This is the lower housing of a mains-powered dock that empties a robot vacuum. The datum is the plan's centre on the floor, y to the rear.

- Upper housing: 214 x 158, corners R60, joint at height 134.
- The robot backs in on the floor. Its back has radius 159.3, is 78 high, stops at y -61.7 and pushes with 29 N.
- Its dust port needs a mouth 58 wide, at heights 14 to 43.
- A contact window, 118 wide, covers heights 51 to 82.
- Dust leaves by an upright 32 mm pipe at (-73, -5), foot at height 46.5, under 15 kPa suction.
- Motor housing: four 2.9 screws from below, radius 26 about (4, 17), seat at 18.
- Circuit boards at height 16: holes 44.5 x 69.9 about (70, -1), and at (-88, 19) and (-40, 49).
- Cord bushing: 11.1 x 10, at the rear, x -26, height 14.
- A cover over the mains parts lies at height 46.5 and needs ribs at the sides and rear.
- Four stick-on rubber feet hold the housing 1 mm off the floor.
- Motor exhaust leaves through the sides; fingers stay out.
- 60,000 a year.

So many neighbours meet here that one moulding holding all their seats is cheaper and truer than several. Mains parts inside call for flame-retardant ABS, with 3 mm outer walls.

The front has a recess 20 mm deep, 132 wide at its floor and flared toward the mouth, so the robot can back in at a slight angle. The dust channel from mouth to pipe is moulded into the floor and open below, where a cover can close it. That saves a separate duct.

The motor's screws go up through hollow towers, and the boards stand on bosses. Each side has 213 exhaust holes of 1.8 mm, too small for a finger.

A lip at the joint has 0.5 mm of play all round in the upper housing. Six small ribs crush as the housings close and keep the seam flush. They taper by 0.2 mm toward the top, so ribs that only touched the upper housing at their foot would have nothing to crush, and the seam could shift with the mouldings' tolerances. These stand 0.2 mm further out: they just meet the upper housing at their top and overlap it by 0.2 mm at their foot. Two opposite ribs thus stay tight until the upper housing comes out 0.4 mm too wide for them.

The walls lean by about half a degree to leave the mould. Slides form the recess, the side holes and the cord's opening.

The model, in CadQuery:

```python
"""Dock lower shell."""

import math
import cadquery as cq

WALL = 2
DRAFT = 0.6  # degrees
COVE = WALL / 2  # radius of the inside corners between walls
BOSS, PILOT, CLEAR = 6.2, 2.3, 3.2  # for 2.9 thread-forming screws
SMALL_BOSS = 4.6
SMALL_PILOT = 1.75
BODY_R = 159.5


def polar(r, degrees, x=0, y=0):
    return x + r * math.cos(math.radians(degrees)), y + r * math.sin(math.radians(degrees))


DOCK_Y = 245
DOCK_W = 214
DOCK_D = 158
DOCK_R = 60
DOCK_WALL, DOCK_FOOT, DOCK_DRAFT = 3, 1, 0.55
DOCK_FLOOR = DOCK_FOOT + DOCK_WALL
SEAM = 134
REBATE, LIP_PLAY, LIP_H = 1.3, 0.5, 2.8  # the lower shell's lip has this play all round in the upper shell's rebate
CRUSH_D, CRUSH_X, CRUSH_BITE = 1.2, 35, 0.2  # six tapered ribs on the lip take up that play; drawn as moulded, they reach so far into the upper shell at their foot
CRUSH_INSET = REBATE + CRUSH_D / 2 - CRUSH_BITE
CRUSH_RIBS = [(s * x, s * y) for s in (1, -1) for x, y in ((DOCK_W / 2 - CRUSH_INSET, 0), (CRUSH_X, DOCK_D / 2 - CRUSH_INSET), (-CRUSH_X, DOCK_D / 2 - CRUSH_INSET))]
RECESS_Y, RECESS_W, RECESS_TOP = -59, 132, 88
RECESS_TILT = 0.7  # degrees, of the inner side of the recess's wall
PANE_W, PANE_Z, PANE_R = 118, (51, 82), 7
PANE_REBATE, PANE_LEDGE = 1.3, 1.5  # the window goes in from the front, so that the robot pushes it onto its ledge
GRILLE, GRILLE_D, GRILLE_PITCH, GRILLE_HOLE = (9, 86), 68, 4.2, 1.8
MOUTH_W, MOUTH_Z, PORT_GAP, CHANNEL_TOP = 58, (14, 43), 2.5, 44.5  # the emptying port takes the robot's flap 8 off centre
CHANNEL = [(MOUTH_W / 2 + 1, -56.4), (MOUTH_W / 2 + 1, -24.4), (-36, -24.4), (-57, -2), (-57, 12), (-89, 12), (-89, -15), (-50, -56.4)]
RISER, RISER_D, RISER_WALL, RISER_Z = (-73, -5), 32, 2, (CHANNEL_TOP + WALL, 236)
RISER_RING, RING_SEAT, COVER_Z = 1.5, RISER_Z[0] + 2.9, 5.4  # the O-ring's cord and seat; top of the channel's cover
CHANNEL_SCREWS = [(MOUTH_W / 2 + 5, -40), (-28, -20.4), (-65, -46.3), (-73, 16)]
BLOWER = (4, 17)
HOUSING_BOSSES, BLOWER_SEAT, BLOWER_TOWER = [polar(26, a) for a in range(45, 360, 90)], 18, 12.4  # screwed from below, through hollow towers
BLOWER_SCREWS = [(BLOWER[0] + x, BLOWER[1] + y) for x, y in HOUSING_BOSSES]
MAINS_DECK, LEDGES = RISER_Z[0], [(103, 8, 8, 1.6), (-103, 8, 8, 1.6), (44, 75, 1.6, 8), (-44, 75, 1.6, 8)]  # the cover over all mains parts, and the ribs that it lies on
SUPPLY, SUPPLY_HOLES, DOCK_BOARD_Z = (70, -1), (44.5, 69.9), 16
RELAY_BOARD = (-64, 34)
RELAY_HOLES = [(-24, -15), (24, 15)]
CORD = (-26, 14)
DOCKED = DOCK_Y + RECESS_Y - BODY_R - 2.5  # how far the robot backs to reach the seal, from where its centre is DOCK_Y in front of the dock's


def narrowing(height, draft=DRAFT):
    return height * math.tan(math.radians(draft))


def poly(points, r):
    """A closed outline with all corners rounded."""
    face = cq.Face.makeFromWires(cq.Wire.makePolygon([cq.Vector(*p) for p in points], close=True))
    return face.fillet2D(r, face.Vertices()).outerWire()


def oblong(w, h, r):
    return cq.Sketch().rect(w, h).vertices().fillet(r).reset()


def prism(outline, start, end, draft=DRAFT):
    """An outline, full size at start, drawn up to end and narrowing by the draft."""
    return cq.Workplane("XY", origin=(0, 0, start)).placeSketch(outline).extrude(end - start, taper=draft)


def front_prism(outline, heights, start, end, draft=0):
    """The same along y, for an outline centred between two heights."""
    return cq.Workplane("XZ", origin=(0, start, sum(heights) / 2)).placeSketch(outline).extrude(start - end, taper=draft)


def turned(*points):
    """A profile of (radius, z) revolved about the upright axis."""
    return cq.Workplane("XZ").polyline(points).close().revolve(360, (0, 0, 0), (0, 1, 0))


def placed(body, points):
    return cq.Workplane(obj=cq.Compound.makeCompound([body.val().moved(cq.Location((x, y, 0))) for x, y in points]))


def discs(d, points, start, end, draft=DRAFT):
    """Round bosses and holes, full size at start."""
    return placed(turned((0, start), (d / 2, start), (d / 2 - narrowing(end - start, draft), end), (0, end)), points)


def cored(points, mouth, bottom, *wall):
    """Holes along z with a lead-in; wall is (diameter, depth) from the mouth down."""
    way = math.copysign(1, bottom - mouth)
    profile = [(0, mouth), (wall[0][0] / 2 + 0.3, mouth), *[(d / 2, mouth + way * depth) for d, depth in wall], (0, bottom)]
    return placed(turned(*profile), points)


def pilots(d, points, mouth, bottom):
    """Drafted holes for thread-forming screws."""
    depth = abs(bottom - mouth)
    return cored(points, mouth, bottom, (d, 0.35), (d - 0.019 * depth, depth))


def seats(d, points, mouth, bottom):
    """Bores for pins, shafts and bushes; d holds at the bottom, and a deep one is drafted."""
    depth = abs(bottom - mouth)
    return cored(points, mouth, bottom, (d + 0.019 * depth * (depth > 7.5), 0.35), (d, depth))


def dock_outline(inset=0):
    return oblong(DOCK_W - 2 * inset, DOCK_D - 2 * inset, DOCK_R - inset)


def dock_body(inset, floor):
    """The dock's outline, drawn down from the seam."""
    seam = cq.Plane(origin=(0, 0, SEAM), xDir=(1, 0, 0), normal=(0, 0, -1))
    return cq.Workplane(seam).placeSketch(dock_outline(inset)).extrude(SEAM - floor, taper=DOCK_DRAFT)


def recess(inner=False):
    """The hollow that the robot backs into; inner gives the other side of its wall."""
    floor = (RECESS_Y + DOCK_WALL, RECESS_W / 2 + 0.8, RECESS_TOP + 0.9, 13) if inner else (RECESS_Y, RECESS_W / 2, RECESS_TOP, 12)
    mouth = (-83, 110.5, 122, 36) if inner else (-83, 105, 117.5, 31)
    sections = [
        poly([(-half, -60), (half, -60), (half, top), (-half, top)], r).moved(cq.Location(cq.Plane.named("XZ", (0, y, 0))))
        for y, half, top, r in (floor, mouth)
    ]
    hollow = cq.Workplane(obj=cq.Solid.makeLoft(sections, True))
    return hollow.rotate((0, floor[0], PANE_Z[0] - 3), (1, floor[0], PANE_Z[0] - 3), RECESS_TILT) if inner else hollow


def recess_mouth(body):
    """The edges where the recess meets the front wall."""
    return body.edges().filter(lambda e: 20 < e.BoundingBox().zmax < SEAM - 1 and e.BoundingBox().ymax < RECESS_Y - 3)


def dock_room():
    room = dock_body(DOCK_WALL, DOCK_FLOOR).cut(recess(True))
    return recess_mouth(room).add(room.faces("<Z").edges()).fillet(DOCK_WALL / 2)


def pane_outline(grow=0):
    return oblong(PANE_W + 2 * grow, PANE_Z[1] - PANE_Z[0] + 2 * grow, PANE_R + grow)


def mouth_outline(grow=0):
    return oblong(MOUTH_W + 2 * grow, MOUTH_Z[1] - MOUTH_Z[0] + 2 * grow, 3 + grow)


def channel_outline(grow=0):
    outline = poly(CHANNEL, 3)
    return cq.Sketch().face(outline.offset2D(grow)[0] if grow else outline)


def channel_body():
    """The channel's outside; its roof meets the recess's wall in a radius."""
    roof = CHANNEL_TOP + WALL
    z = roof + COVE
    y = RECESS_Y + DOCK_WALL - narrowing(z - (PANE_Z[0] - 3), RECESS_TILT) + COVE / math.cos(math.radians(RECESS_TILT))
    wall_end = polar(COVE, 180 + RECESS_TILT, y, z)
    above = (
        cq.Workplane("YZ")
        .moveTo(*wall_end)
        .threePointArc(polar(COVE, 225 + RECESS_TILT / 2, y, z), (y, roof))
        .lineTo(60, roof)
        .lineTo(60, roof + 9)
        .lineTo(-70, roof + 9)
        .lineTo(-70, wall_end[1])
        .close()
        .extrude(120, both=True)
    )
    return prism(channel_outline(WALL + 0.1), DOCK_FLOOR - 0.5, roof + 2 * COVE).cut(above)


def channel_flange():
    """The channel's thicker foot, with a radius where it rises from the floor."""
    grow, start, end = 3.4, DOCK_FLOOR - 0.5, COVER_Z + 3.2
    top = channel_outline(grow - narrowing(end - start)).moved(cq.Location((0, 0, end - start)))
    wall = cq.Workplane("XY", origin=(0, 0, start)).placeSketch(channel_outline(grow), top).loft(ruled=True)
    body = wall.union(prism(channel_outline(grow + COVE + 0.2), DOCK_FLOOR - 0.3, DOCK_FLOOR, 0))
    foot = body.faces("+Z").faces("<Z").val()
    body = body.newObject(foot.innerWires()[0].Edges()).fillet(COVE)
    y0, y1 = RECESS_Y + 1, 60
    return body.intersect(cq.Workplane("XY", origin=(0, (y0 + y1) / 2, 0)).rect(198, y1 - y0).extrude(20))


def channel_ears(grow, start, end):
    roots = [((a + c) / 2, (b + d) / 2) for (a, b), (c, d) in zip(CHANNEL_SCREWS, [(MOUTH_W / 2 - 3, -40), (-28, -28), (-59, -41), (-73, 8)])]
    return discs(7 + 2 * grow, CHANNEL_SCREWS, start, end).union(discs(7 + 2 * grow, roots, start, end))


def blower_towers():
    r = BLOWER_TOWER / 2
    tower = turned(
        (0, DOCK_FLOOR - 0.3),
        (r + COVE + 0.2, DOCK_FLOOR - 0.3),
        (r + COVE + 0.2, DOCK_FLOOR),
        (r, DOCK_FLOOR),
        (r - narrowing(BLOWER_SEAT - DOCK_FLOOR), BLOWER_SEAT),
        (0, BLOWER_SEAT),
    )
    return placed(tower.edges("%CIRCLE").edges(cq.selectors.RadiusNthSelector(1)).fillet(COVE), BLOWER_SCREWS)


def docked_robot(gap):
    """The back of the robot in its dock, grown by a gap."""
    return cq.Workplane("XY", origin=(0, DOCKED - DOCK_Y, 0)).circle(BODY_R - 0.2 + gap).extrude(60)


def grille_pins(x):
    """Pins along x, from x on."""
    count = int(GRILLE_D / 2 / GRILLE_PITCH)
    grid = [(i * GRILLE_PITCH, k * GRILLE_PITCH) for i in range(-count, count + 1) for k in range(-count, count + 1)]
    points = [(y, z) for y, z in grid if math.hypot(y, z) <= GRILLE_D / 2]
    return cq.Workplane("YZ", origin=(x, *GRILLE)).pushPoints(points).circle(GRILLE_HOLE / 2).extrude(12)


def cord_hole():
    origin = (CORD[0], DOCK_D / 2 + 1, CORD[1])
    slab = cq.Workplane("XZ", origin=origin).rect(20, 10).extrude(DOCK_WALL + 3)
    return cq.Workplane("XZ", origin=origin).circle(11.1 / 2).extrude(DOCK_WALL + 3).intersect(slab)  # for a strain relief bushing, 11.1 x 10


SUPPLY_SCREWS = [(SUPPLY[0] + a * SUPPLY_HOLES[0] / 2, SUPPLY[1] + b * SUPPLY_HOLES[1] / 2) for a in (1, -1) for b in (1, -1)]
RELAY_SCREWS = [(RELAY_BOARD[0] + x, RELAY_BOARD[1] + y) for x, y in RELAY_HOLES]


def make_dock_lower_shell():
    shell = dock_body(0, DOCK_FOOT).cut(recess())
    shell = recess_mouth(shell).fillet(7)  # the soft mouth of the recess
    shell = shell.cut(dock_room())
    lip = prism(dock_outline(REBATE + LIP_PLAY), SEAM, SEAM + LIP_H, 0).cut(prism(dock_outline(DOCK_WALL), SEAM, SEAM + LIP_H, 0))
    shell = shell.union(lip)  # lip under the upper shell
    shell = shell.union(discs(CRUSH_D, CRUSH_RIBS, SEAM, SEAM + LIP_H, 4))

    # Seat of the port's seal, dust channel and bosses
    shell = shell.union(front_prism(mouth_outline(2.4), MOUTH_Z, RECESS_Y, RECESS_Y - 4, DRAFT).cut(docked_robot(PORT_GAP)))
    shell = shell.union(channel_body())
    shell = shell.union(channel_flange())
    shell = shell.union(discs(RISER_D + 6.6, [RISER], DOCK_FLOOR - 0.5, RING_SEAT + 2.6))
    shell = shell.union(channel_ears(1.8, DOCK_FLOOR - 0.5, 7.2))
    shell = shell.union(discs(SMALL_BOSS, CHANNEL_SCREWS, 7, 12.5))
    shell = shell.union(blower_towers())
    inside = prism(dock_outline(DOCK_WALL), DOCK_FLOOR, MAINS_DECK, 0)
    for x, y, w, d in LEDGES:
        ledge = cq.Workplane("XY", origin=(x, y, DOCK_FLOOR)).rect(w, d).extrude(MAINS_DECK - DOCK_FLOOR, taper=0.52)
        shell = shell.union(ledge.intersect(inside))
    shell = shell.union(discs(BOSS, SUPPLY_SCREWS + RELAY_SCREWS, DOCK_FLOOR, DOCK_BOARD_Z))

    shell = shell.cut(prism(channel_outline(), DOCK_FOOT, CHANNEL_TOP).faces(">Z").edges().fillet(COVE))
    shell = shell.cut(prism(channel_outline(1.6), DOCK_FOOT, COVER_Z + 1.4))  # ledge for the cover's seal
    shell = shell.cut(channel_ears(0.2, DOCK_FOOT, COVER_Z))
    shell = shell.cut(discs(RISER_D - 2 * RISER_WALL, [RISER], CHANNEL_TOP - 1, RISER_Z[0], 0))
    shell = shell.cut(discs(RISER_D + 0.3, [RISER], RISER_Z[0], RING_SEAT, 0))
    shell = shell.cut(seats(RISER_D + 1.6 * RISER_RING, [RISER], RING_SEAT + 2.6, RING_SEAT))  # squeezes the O-ring by a fifth
    shell = shell.cut(pilots(SMALL_PILOT, CHANNEL_SCREWS, COVER_Z, 11))
    shell = shell.cut(discs(7.4, BLOWER_SCREWS, DOCK_FOOT, BLOWER_SEAT - 2.5))
    shell = shell.cut(discs(CLEAR, BLOWER_SCREWS, BLOWER_SEAT - 3, BLOWER_SEAT, 0))
    shell = shell.cut(pilots(PILOT, SUPPLY_SCREWS + RELAY_SCREWS, DOCK_BOARD_Z, DOCK_FLOOR))

    shell = shell.cut(front_prism(pane_outline(), PANE_Z, RECESS_Y - 1, RECESS_Y + PANE_REBATE))
    shell = shell.cut(front_prism(pane_outline(-PANE_LEDGE), PANE_Z, RECESS_Y, RECESS_Y + DOCK_WALL + 0.3))
    shell = shell.cut(front_prism(mouth_outline(), MOUTH_Z, RECESS_Y - 4, RECESS_Y + 4))
    shell = shell.cut(cord_hole())
    return shell.cut(grille_pins(DOCK_W / 2 - 11)).cut(grille_pins(-DOCK_W / 2 - 1))


result = make_dock_lower_shell()
```
